Finger and thumb turn this piece to set a divider.

- Runs on a fixed M3 × 0.5 screw.
- Pushes on a loose collar with a 90° cup, 5.4 mm across the mouth and with a 3.3 mm bore. It must centre itself there.
- With the points closed, 40 mm of screw lies between the nut's front end and a stop with a flat 3.8 mm face. The nut must travel at least 28 mm before it lands on that face.
- Axial load: 15 N while turning; 115 N while held.
- At the coarsest setting, 0.1 mm at the points is 13° of turn. The fingers must move at least 1 mm for it.
- Torque: 30 N mm at most, with oily fingers.
- Room: 15 mm diameter, to clear the swinging leg.
- 20,000 a year.

The 13° step fixes the smallest grip: 1 mm of finger travel needs a diameter of nearly 9 mm. A 13 mm rim gives 1.5 mm and stays inside the room. It is 1.8 mm wide, with 50 straight grooves, 0.3 mm deep, for oily fingers.

The front is a 45° cone, 0.8 mm long, that fits the collar's cup. With 15 N of load and a friction of 0.15, thread and cone together take about 12 N mm, or 2 N at the rim.

A 5.4 mm neck runs back from the cone and sweeps up to the rim in a 2.5 mm cove, which a turning tool can follow. The back slopes to a 5 mm flat that lands on the stop. The nut is 8.2 mm long, threaded throughout, and leaves 31.8 mm of travel.

It is 11SMnPb30 bar, turned, knurled, drilled and tapped in one chucking, nose outward, so that cone and thread run true. Then it is blackened.

CAD program (CadQuery, mm):

```python
"""Thumb nut. Coned nose, neck, a cove up to the knurled rim, and a low crowned back."""

import cadquery as cq

SCREW_D = 3
CUP_DEPTH = 0.8
NUT_L, NUT_NECK_D, NUT_D, NUT_FLAT_D = 8.2, 5.4, 13, 5
NUT_RIM_AT, NUT_RIM_W, NUT_SLOPE, NUT_COVE, NUT_EDGE = 5.4, 1.8, 0.8, 2.5, 0.4
NUT_GROOVES, NUT_GROOVE_DEPTH = 50, 0.3  # straight knurl, 0.8 pitch

neck, rim = NUT_NECK_D / 2, NUT_D / 2
root = (neck, NUT_RIM_AT - NUT_SLOPE)
half = (
    cq.Sketch()
    .polygon([(0, 0), (neck - CUP_DEPTH, 0), (neck, CUP_DEPTH), root, (rim, NUT_RIM_AT), (rim, NUT_RIM_AT + NUT_RIM_W),
              (NUT_FLAT_D / 2, NUT_L), (0, NUT_L), (0, 0)])
    .vertices(cq.selectors.NearestToPointSelector((*root, 0)))
    .fillet(NUT_COVE)
    .reset()
    .vertices(">X")
    .fillet(NUT_EDGE)
    .reset()
)
nut = cq.Workplane("XZ").placeSketch(half).revolve(360, (0, 0, 0), (0, 1, 0))

grooves = (
    cq.Workplane("XY")
    .polarArray(rim, 180 / NUT_GROOVES, 360, NUT_GROOVES)
    .polygon(4, 2 * NUT_GROOVE_DEPTH)
    .extrude(NUT_L)
)
nut = nut.cut(grooves)
nut = nut.cut(cq.Workplane("XY").circle(SCREW_D / 2).extrude(NUT_L))  # tapped M3

result = nut
```
